- Joins the elbow of a window operator's arm to the stud that pushes the sash.
- Datum: the elbow's axis, with the link's underside at z 0.
- Elbow: a rivet shoulder of 5.85 mm, on which the link turns.
- Stud: another 5.85 mm shoulder, 138.7 mm away, at the same level. The link turns on it too.
- Both shoulders leave 2.8 mm or more between the shim below and whatever lies above.
- Load along the line between the axes: 350 N in use and 0.9 kN at full hand force, as a push when the window opens and a pull when it shuts.
- Rain, sun, −20 to 60 °C.
- Quantity: 100,000 a year.

The push decides the thickness. A strip 12.8 mm wide, 2.5 mm thick and 138.7 mm between pivots buckles at about 1.8 kN, twice the worst load. At 2 mm it would buckle at about 0.9 kN, with nothing in hand.

The link is flat, since both ends are at one level. It runs straight from the elbow and turns by 45° shortly before the stud. At that bend the strip lies about 11.5 mm off the line of force, so 0.9 kN gives some 180 MPa in bending and compression. Mild steel would have little margin, so the link is 42CrMo4, tempered to 38 HRC.

It is blanked in a progressive die, then tempered, tumbled and painted. Both holes are 6 mm, 0.15 mm over the shoulders, because paint and heat treatment take some of that. The ends are rounded to about 6.3 mm, which leaves over 3 mm of metal round each hole.

The part in FreeCAD (millimetres):

```python
"""Left link."""

import FreeCAD as App
import Part
from FreeCAD import Vector
import math

LINK_T = 2.5
LEFT_LINK = [(-6.4, 6.4, 6.3), (-6.4, -6.4, 6.3), (127, -6.4, 16), (147, 13.5, 6.3), (138, 22.5, 6.3), (122, 6.4, 9)]
LEFT_STUD = (138, 13.5)
ELBOW = (6, 4.5, 6)
STUD = (6, 5, 6.5)


def plate(corners, thickness):
    points = [Vector(x, y, 0) for x, y, radius in corners]
    outline = Part.makePolygon(points + points[:1])
    body = Part.Face(outline).extrude(Vector(0, 0, thickness))
    for x, y, radius in corners:
        if radius:
            corner = [
                edge
                for edge in body.Edges
                if all(math.hypot(v.X - x, v.Y - y) < 1e-4 for v in edge.Vertexes)
            ]
            body = body.makeFillet(radius, corner)
    return body


def hole(x, y, diameter):
    return Part.makeCylinder(diameter / 2, LINK_T + 2, Vector(x, y, -1))


result = plate(LEFT_LINK, LINK_T).cut(hole(0, 0, ELBOW[0])).cut(hole(*LEFT_STUD, STUD[0]))
Part.show(result)
```
